A tracked machine's gearbox hangs on its drive axle and would turn about it under load. One stay on each side stops that. Take the axle's centre as the datum, with y to the rear and z up. The gearbox has a boss at y 168, z 172 mm, with an M16 thread in its flat side. The frame offers the top of a steel tube at z 50 mm, from y 260 to 320 mm, with edges rounded to 8 mm. Full engine torque in the lowest gear loads each stay with 10 kN, and a jammed track with 16 kN, square to the line from axle to boss. Driving forward pushes the stay and reversing pulls it. The frame is a weldment, so expect its position to vary by about a millimetre. It works outdoors, in mud. Quantity: 400 a year.

The line from the boss to the middle of the tube's top runs down at 45°, almost square to the radius from the axle. A straight stay on that line is pushed and pulled but hardly bent, so a flat plate will do.

I cut it by laser from 12 mm S235, which welds readily to the tube. The body is about 44 mm wide and ends in an eye of 22 mm radius round the boss. A 17.5 mm hole takes the M16 screw and gives 0.75 mm each way for the frame's welding errors. It gives nothing sideways, so the plate is welded 3 mm clear of the boss's flat side, and shims round the screw, chosen at assembly, fill that gap. Without them, drawing the plate in by just 1 mm would bend it to about its yield point. The weakest section is beside that hole: (44 − 17.5) × 12 = 318 mm², so 16 kN gives 50 MPa.

The foot is 52 mm long, so each end reaches 4 mm over the tube's rounded edge, where the weld fills the gap. Its rear end rises 12 mm square to the tube before the edge slopes away.

CAD program (FreeCAD, mm):

```python
"""Torque stay. In (y, z) from the axle: from the bearer's top to the boss behind the gear case."""

import math
import FreeCAD as App
import Part
from FreeCAD import Vector

AXLE_Z = 410
CROSS_Y = 290
CROSS_TOP = 420
BEARER_H = 40
BRACKET_T = 12


def polar(r, angle, centre=(0, 0)):
    return centre[0] + r * math.cos(math.radians(angle)), centre[1] + r * math.sin(math.radians(angle))


STAY_BOSS = (168, 172)
CLEAR = {5: 5.5, 6: 6.6, 8: 9, 10: 11, 12: 13.5, 16: 17.5, 20: 21}

z = CROSS_TOP + BEARER_H - AXLE_Z
points = [(CROSS_Y - 26, z), (CROSS_Y + 26, z), (CROSS_Y + 26, z + 12), polar(22, 50, STAY_BOSS), polar(22, 230, STAY_BOSS)]
outline = Part.makePolygon([Vector(*p, 0) for p in points + points[:1]])
foot = Part.Face(outline).extrude(Vector(0, 0, BRACKET_T))

boss = Part.makeCylinder(22, BRACKET_T, Vector(*STAY_BOSS, 0))
hole = Part.makeCylinder(CLEAR[16] / 2, BRACKET_T + 2, Vector(*STAY_BOSS, -1))

result = foot.fuse(boss).removeSplitter().cut(hole)
Part.show(result)
```
